A drone's tail rotor stands on a 15 mm mast that leans up to 30 degrees to either side, about an axis 12.6 mm below a level seat in the skin, and this part keeps splashes out of the 34 mm round opening that the mast passes through. The seat is a round recess of 38.2 mm diameter about the same centre, cut away over a width of 20 mm on the side toward the craft's middle; moving parts below swing to within about 0.5 mm of it, the servo that leans the mast has little torque to spare, and 150 are needed a year for use outdoors.

The mast sweeps nearly the full width of the opening, so no rigid ring can close it, and a bellows would push back at the servo. A flat disc with flaps is enough against splashes while the mast stands nearly upright. I cut it by laser from 1 mm EPDM sheet, which stands weather and stays soft.

The disc is 37.6 mm across, so a ring 1.8 mm wide rests on the seat for bonding, except where the seat is cut away, and nothing lies below it. The 15.4 mm hole leaves 0.2 mm round the upright mast.

At 30 degrees the mast's far edge reaches 13.6 x tan 30° + 7.5/cos 30° = 16.5 mm from the centre at the disc's top. Six slits therefore run out to 16.7 mm, and the mast folds flaps aside and stretches the sheet only a little. Two of the slits (on the program's y axis) must lie along the lean when the disc is bonded: turned by 30 degrees, it would meet the mast with the middle of a flap, whose straight fold line lies only 16.7 x cos 30° = 14.5 mm out, 2 mm short of the mast's far edge. Even with a slit along the lean, the mast passes the fold lines on both sides of it: square to them it reaches 13.6 x sin 30° + √(7.5² + (7.5 x sin 30°)²) = 15.2 mm, so the sheet must give by 0.7 mm there. The servo must be tried against this at full lean; if it labours, twelve slits bring the fold lines out to 16.7 x cos 15° = 16.1 mm. The slits are 0.4 mm wide, so some water can pass. Far more can pass behind the leaning mast, which the flaps don't follow: at 30 degrees its rear edge lies at 13.6 x tan 30° - 7.5/cos 30° = -0.8 mm, and the hole stands open there by 7.7 - 0.8 = 6.9 mm. This is a splash guard and no seal, and the parts below must bear some water.

The part in FreeCAD (millimetres):

```python
"""Mast boot. A splash guard; the leaning mast folds its flaps aside."""

import FreeCAD as App
import Part
from FreeCAD import Vector

BOOT_D = 37.6
BOOT_T = 1
BOOT_HOLE, BOOT_SLITS, BOOT_SLIT_W, BOOT_SLIT_END = 15.4, 6, 0.4, 16.7

boot = Part.makeCylinder(BOOT_D / 2, BOOT_T)
boot = boot.cut(Part.makeCylinder(BOOT_HOLE / 2, BOOT_T))

slit = Part.makeBox(BOOT_SLIT_END, BOOT_SLIT_W, BOOT_T, Vector(0, -BOOT_SLIT_W / 2, 0))
for i in range(BOOT_SLITS):
    boot = boot.cut(slit.rotated(Vector(0, 0, 0), Vector(0, 0, 1), i * 360 / BOOT_SLITS))

# the first slit points along +y
result = boot.rotated(Vector(0, 0, 0), Vector(0, 0, 1), 90)
Part.show(result)
```
